Specify the fixed part of a brushed DC motor (housing, magnets, bearings and terminals) that drives a servo's gear train. Dimensions run from its front face, on the shaft's axis.
- Rotor: 1.5 mm shaft; armature 11.6 mm across and 8.5 mm long, starting 3 mm behind the face.
- Output at 6 V: 6.1 mN m at stall, where it draws 2 A, and 17,800 rpm without load.
- Front: a plastic deck 1.8 mm thick with a 4.51 mm hole, and a 1.5 mm peg, 0.7 mm long, 5.5 mm off the axis. The peg must take the torque and allow one orientation only.
- Room: 17.2 mm across.
- Rear: a 0.8 mm circuit board lies 18 mm behind the face, with a 5 mm hole on the axis and two 1.5 mm solder holes 5.6 mm either side, square to the peg. Seen from the shaft end with the peg to the right, the upper solder hole is plus, and the shaft must then turn anticlockwise. A floor lies 19.4 mm behind the face.
- Quantity: 100,000 a year.

I buy this as a complete small motor, since winding and magnetising are a motor maker's work. The can is steel, because it also closes the magnetic circuit. It is 17 mm across and 18 mm long, which fills the room, with a 0.7 mm wall.

A 4.5 mm pilot, 1.3 mm high, centres it in the deck and holds the front bearing. The face has one 1.6 mm hole and no other, so the peg lets it seat only one way and the polarity can't be reversed. The peg carries just 6.1 mN m / 5.5 mm = 1.1 N.

Two magnet arcs, 10.5 mm long, overlap the armature at both ends and leave 0.25 mm of air round it. The rear bearing is 2 mm long, in the end cap. A 4.5 mm boss closes it and stands out 1 mm, through the board's hole. Two flat tags reach 1.1 mm back, enough to pass the board and take solder.

The part in FreeCAD (millimetres):

```python
"""Motor."""

import FreeCAD as App
import Part
from FreeCAD import Vector

MOTOR_D = 17
MOTOR_LENGTH = 18
MOTOR_PILOT = 4.5
MOTOR_SHAFT = 1.5
TAG_Y = 5.6
CAN, END_CAP, PILOT_HEIGHT, PEG_X, PEG_D, ARMATURE_D, ARMATURE_LENGTH, ARMATURE_Z = 0.7, 1.6, 1.3, 5.5, 1.5, 11.6, 8.5, -3
BOARD_THICK = 0.8


def section(points, x=0.0):
    """A half section as (r, z) corners, about the upright axis through x."""
    corners = [Vector(x + r, 0, z) for r, z in points]
    return Part.Face(Part.makePolygon(corners + corners[:1]))


r, pilot_r, bore_r, back = MOTOR_D / 2, MOTOR_PILOT / 2, MOTOR_SHAFT / 2 + 0.02, -MOTOR_LENGTH
motor = section([(bore_r, PILOT_HEIGHT), (pilot_r - 0.2, PILOT_HEIGHT), (pilot_r, PILOT_HEIGHT - 0.2), (pilot_r, 0), (r, 0), (r, back + END_CAP), (r - 0.9, back + END_CAP), (r - 1, back),
                 (pilot_r, back), (pilot_r, back - 1), (0, back - 1), (0, back), (bore_r, back), (bore_r, back + 2), (r - CAN, back + 2), (r - CAN, -CAN), (bore_r, -CAN)]).revolve(Vector(0, 0, 0), Vector(0, 0, 1), 360)
rim = [e for e in motor.Edges if isinstance(e.Curve, Part.Circle) and abs(e.Curve.Radius - r) < 0.01 and abs(e.Curve.Center.z) < 0.01]
motor = motor.makeFillet(0.6, rim)
motor = motor.cut(Part.makeCylinder((PEG_D + 0.1) / 2, CAN, Vector(PEG_X, 0, -CAN)))  # its only hole, so it seats one way round

magnet_length = ARMATURE_LENGTH + 2
magnet_z = ARMATURE_Z + 1 - magnet_length
magnets = Part.makeCylinder(r - CAN / 2, magnet_length, Vector(0, 0, magnet_z))
magnets = magnets.cut(Part.makeCylinder(ARMATURE_D / 2 + 0.25, magnet_length + 2, Vector(0, 0, magnet_z - 1)))
magnets = magnets.cut(Part.makeBox(4, MOTOR_D, magnet_length + 2, Vector(-2, -r, magnet_z - 1)))

tag_length = BOARD_THICK + 0.3
tags = [Part.makeBox(1.2, 0.3, tag_length, Vector(-0.6, y - 0.15, back - tag_length)) for y in (TAG_Y, -TAG_Y)]

result = motor.multiFuse(magnets.Solids + tags).removeSplitter()
Part.show(result)
```
